A cover for the electronics on a multirotor's deck. Origin: centre of the deck's top face, y to the rear, z up; mm.

- Threaded frame spacers for M3 screws from above: (0, 78.2) and (±46.3, 47). These screws also clamp the frame, so they must stay tight.
- Holes in the deck for screws from below: (±36.5, −53).
- Two power outlets at (±8.1, 54.7): flange 10 × 26 × 2, body 6.2 × 12.4, screws 19.6 apart along y.
- Leave the middle open ahead of y = 27: rubber mounts 10 across stand at x = ±26.
- Side covers begin at x = ±51.2 as far back as y = 16.5, where their inner edge starts to slant out to (±55.7, 38.7); a tail pod begins at y = 99.5.
- The pod's two legs, 8.4 wide and 6.1 high, enter at x = ±16.
- Aerial leads, 1.4 thick, cross the sides at y = 0, on the deck.
- Warm air must escape.
- Handling loads only; 300 a year.

At 300 a year, with this many openings and bosses, the cover is powder-printed in PA12 and needs no mould. The skin is about 1.8 mm and the roof 18 mm high, sloping down to the rear and sides.

The middle is cut away to x = ±31.3, which passes the rubber mounts, so the shell is a horseshoe with two arms running forward. Three bosses take the frame screws. Each holds an 8 mm brass limiter in 8.2 mm of nylon: the screw squeezes the plastic by 0.2 mm and then tightens on metal, so creep can't slacken the frame. The front arms have 2.3 mm pilot holes for thread-forming screws from below.

The outlets sit in recesses at z = 13, on thickened pads with their own pilot holes. Notches 4 mm high let the shell drop over the aerial leads, and openings 6.5 mm high clear the pod's legs. Seven slots a side, 1.9 × 9 mm, let warm air out. Shallow grooves and dimples only mark the surface.

CAD program (CadQuery, mm):

```python
"""Shell."""

from math import atan2, degrees, hypot, radians, tan
import cadquery as cq

PILOT = 0.8  # hole for a thread-forming screw over its thread
WAIST_EDGE = [(52.5, -34), (41.6, -57.5), (32.7, -88)]
TAIL_POST = (0, 78.2)
SHOULDER_POST = (46.3, 47)
LIMITER = (4.5, 3.2)
SHELL_LIMITER = 8
POD_LIMITER = 6
COAX_WINDOW = (59, 0, 8, 6)
WALL, SEAM, SEAM_DEEP = 1.8, 0.8, 0.5
SHELL_H = 18
SHELL_TAIL = [(0, 83.5), (8, 92.4), (13, 94.6), (22.4, 98)]
SHELL_FLANK = [(55.5, 39), (51, 16.5), (51, -36.8)]
CREASE = [(12.5, 93), (49.3, 21)]
DECK_BREAK, DECK_SLOPE, LOUVRE_SLOPE, FRONT_SLOPE = 16.5, 3, 24, 7
FRONT_CREASE = [(47.3, -5), (32, -22)]
WELL = [(15.7, 37), (18, 29.5), (18, 27.7), (31.3, 27.7), (31.3, -100)]
LOUVRES, LOUVRE_START, LOUVRE_PITCH, LOUVRE_SIZE, LOUVRE_OFF = 7, 6.3, 5.75, (1.9, 9), 6.3
TAIL_GROOVES = (1.7, -0.8)
TAIL_FIN_X, TAIL_FIN_Y, TAIL_FIN = 3.5, (86.5, 92), (1.2, 12)
WELL_SEAM = 2
GILLS = [(19.8, 45.5, 21), (22.3, 43, 9), (24.7, 42.5, 14)]
RIVETS = [(17.8, 69), (30.5, 43), (34.5, 36), (30.5, 28.5), (35, 52.5), (42, 40), (43.5, 57), (52, 41), (48.5, 26), (43, 18.6), (34.5, 18.6),
          (44, 13.5), (36, 13.5), (45, -2), (46.5, -13), (35, -26), (35, -47), (46, -39), (35, -66)]
RIVET_D = 1.1
SHELL_SEAT = SHELL_LIMITER + 0.2
COAX_NOTCH = 4  # shell and panel are set down over the video antenna's lead
SHELL_SCREW = (36.5, -53)
OUTLET = (8.1, 54.7)
OUTLET_SEAT = 13
OUTLET_SCREWS = 19.6
OUTLET_FLANGE, OUTLET_BODY = (10, 26, 2), (6.2, 12.4, 6)
POD_LEG = (11.8, 20.2)
POD_LEG_H = POD_LIMITER + 0.1


def pair(*points):
    """The points and their twins across the middle plane."""
    return [(side * p[0], *p[1:]) for p in points for side in ((1, -1) if p[0] else (1,))]


def closed(half):
    """An outline from its right half."""
    return [*half, *[(-x, y) for x, y in reversed(half) if x]]


SHELL_POSTS = pair(TAIL_POST, SHOULDER_POST)
OUTLET_HOLES = pair(*[(OUTLET[0], OUTLET[1] + end * OUTLET_SCREWS / 2) for end in (1, -1)])


def deck_height(y):
    return SHELL_H - max(0, y - DECK_BREAK) * tan(radians(DECK_SLOPE))


def facet(a, b, slope, side, drop):
    """The plane that falls away outward from the crease a to b."""
    p, q = (cq.Vector(side * x, y, deck_height(y) - drop) for x, y in (a, b))
    out = cq.Vector(a[1] - b[1], b[0] - a[0], 0).normalized()
    normal = (q - p).cross(cq.Vector(side * out.x, out.y, -tan(radians(slope))))
    return cq.Plane(p, normal=normal * side)


def shell_body(inset=0.0, drop=0.0):
    half = [*SHELL_TAIL, *SHELL_FLANK]
    _, (mid_x, mid_y), (end_x, end_y) = WAIST_EDGE
    outline = (
        cq.Workplane("XY")
        .polyline(half)
        .threePointArc((mid_x, mid_y), (end_x, end_y))
        .lineTo(-end_x, end_y)
        .threePointArc((-mid_x, mid_y), (-half[-1][0], half[-1][1]))
        .polyline([(-x, y) for x, y in reversed(half[1:])])
        .close()
    )
    if inset:
        outline = outline.offset2D(-inset, "intersection")
    body = outline.extrude(SHELL_H - drop)
    tops = [cq.Plane((0, DECK_BREAK, SHELL_H - drop), normal=(0, tan(radians(DECK_SLOPE)), 1))]
    for side in (1, -1):
        tops.append(facet(*CREASE, LOUVRE_SLOPE, side, drop))
        tops.append(facet(*FRONT_CREASE, FRONT_SLOPE, side, drop))
    for top in tops:
        body = body.cut(cq.Workplane(top).rect(400, 400).extrude(100))
    return body


def along_line(line, along, outward, side):
    """A place beside a crease, x along it."""
    (ax, ay), (bx, by) = line
    way = cq.Vector(bx - ax, by - ay, 0).normalized()
    return cq.Location(
        (side * (ax + way.x * along - way.y * outward), ay + way.y * along + way.x * outward, 0),
        (0, 0, 1),
        degrees(atan2(way.y, side * way.x)),
    )


outer, room, under_skin, within = shell_body(), shell_body(WALL, WALL), shell_body(0, SEAM_DEEP), shell_body(WALL / 2, WALL / 2)
crease = hypot(CREASE[1][0] - CREASE[0][0], CREASE[1][1] - CREASE[0][1])

bosses = (
    cq.Workplane("XY")
    .pushPoints(SHELL_POSTS)
    .circle(4.6)
    .extrude(SHELL_H)
    .union(cq.Workplane("XY").pushPoints(pair(SHELL_SCREW)).circle(3.3).extrude(SHELL_H))
    .union(
        cq.Workplane("XY", origin=(0, OUTLET[1], OUTLET_SEAT - 2))
        .rect(2 * OUTLET[0] + OUTLET_FLANGE[0] + 3, OUTLET_FLANGE[1] + 3)
        .extrude(SHELL_H)
    )
    .union(cq.Workplane("XY", origin=(0, 0, OUTLET_SEAT - 5)).pushPoints(OUTLET_HOLES).circle(2.6).extrude(SHELL_H))
    .intersect(within)
)

lines = cq.Sketch()
for side in (1, -1):
    lines = (
        lines.push([along_line(CREASE, crease / 2 + 2, -1.6, side)])
        .rect(crease - 2, SEAM)
        .push([along_line(FRONT_CREASE, 11, 1.4, side), along_line(FRONT_CREASE, 11, -1.6, side)])
        .rect(28, SEAM)
        .push([along_line(CREASE, LOUVRE_START + LOUVRE_PITCH * (LOUVRES - 1) / 2, LOUVRE_OFF, side)])
        .rect(LOUVRE_PITCH * LOUVRES - 1, LOUVRE_SIZE[1] + 1.4)
        .push([along_line(CREASE, along, LOUVRE_OFF, side) for along in TAIL_GROOVES])
        .rect(SEAM, LOUVRE_SIZE[1] - 1)
    )
(inner, back), (side, _) = WELL[2:4]
lines = (
    lines.push(pair((40, DECK_BREAK - 1)))
    .rect(19, SEAM)
    .push(pair(((inner + side + WELL_SEAM + SEAM) / 2, back + WELL_SEAM)))
    .rect(side + WELL_SEAM - inner, SEAM)
    .push(pair((side + WELL_SEAM, (back + WELL_SEAM + DECK_BREAK - 1) / 2)))
    .rect(SEAM, back + WELL_SEAM - DECK_BREAK + 1)
)
for x, y, long in GILLS:
    lines = lines.push(pair((x, y))).slot(long - 1.2, 1.2, 90)
lines = lines.push(pair(*RIVETS)).circle(RIVET_D / 2).clean()
seams = cq.Workplane("XY").placeSketch(lines).extrude(SHELL_H + 1).cut(under_skin)

shell = (
    outer.cut(room)
    .union(bosses)
    .union(
        cq.Workplane("XY")
        .pushPoints(pair((TAIL_FIN_X, sum(TAIL_FIN_Y) / 2)))
        .rect(TAIL_FIN[0], TAIL_FIN_Y[1] - TAIL_FIN_Y[0])
        .extrude(TAIL_FIN[1])
    )
    .cut(seams)
)
shell = shell.cut(
    cq.Workplane("XY")
    .polyline(closed(WELL))
    .close()
    .extrude(SHELL_H + 1)
).cut(
    cq.Workplane("XY")
    .pushPoints(pair(OUTLET))
    .rect(OUTLET_BODY[0] + 0.6, OUTLET_BODY[1] + 0.6)
    .extrude(SHELL_H + 1)
)
louvres = (
    cq.Sketch()
    .push([along_line(CREASE, LOUVRE_START + k * LOUVRE_PITCH, LOUVRE_OFF, side) for k in range(LOUVRES) for side in (1, -1)])
    .rect(*LOUVRE_SIZE)
    .push(SHELL_POSTS)
    .circle(3.2)
)
shell = shell.cut(cq.Workplane("XY", origin=(0, 0, SHELL_SEAT)).placeSketch(louvres).extrude(SHELL_H))
shell = shell.cut(
    cq.Workplane("XY", origin=(0, 0, OUTLET_SEAT))
    .pushPoints(pair(OUTLET))
    .rect(OUTLET_FLANGE[0] + 0.6, OUTLET_FLANGE[1] + 0.6)
    .extrude(SHELL_H)
    .edges("|Z")
    .fillet(2.5)
)
shell = (
    shell.cut(cq.Workplane("XY").pushPoints(OUTLET_HOLES).circle(2.2 * PILOT / 2).extrude(SHELL_H))
    .cut(cq.Workplane("XY").pushPoints(SHELL_POSTS).circle(LIMITER[0] / 2 + 0.1).extrude(SHELL_H))
    .cut(cq.Workplane("XY").pushPoints(pair(SHELL_SCREW)).circle(2.9 * PILOT / 2).extrude(8))
    .cut(  # over the pod's legs
        cq.Workplane("XY")
        .pushPoints(pair((sum(POD_LEG) / 2, 95)))
        .rect(POD_LEG[1] - POD_LEG[0] + 0.8, 10)
        .extrude(POD_LEG_H + 0.4)
    )
    .cut(
        cq.Workplane("XY")
        .pushPoints(pair((SHELL_FLANK[-1][0], COAX_WINDOW[1])))
        .rect(4 * WALL, COAX_NOTCH)
        .extrude(COAX_NOTCH)
    )
)

result = shell
```
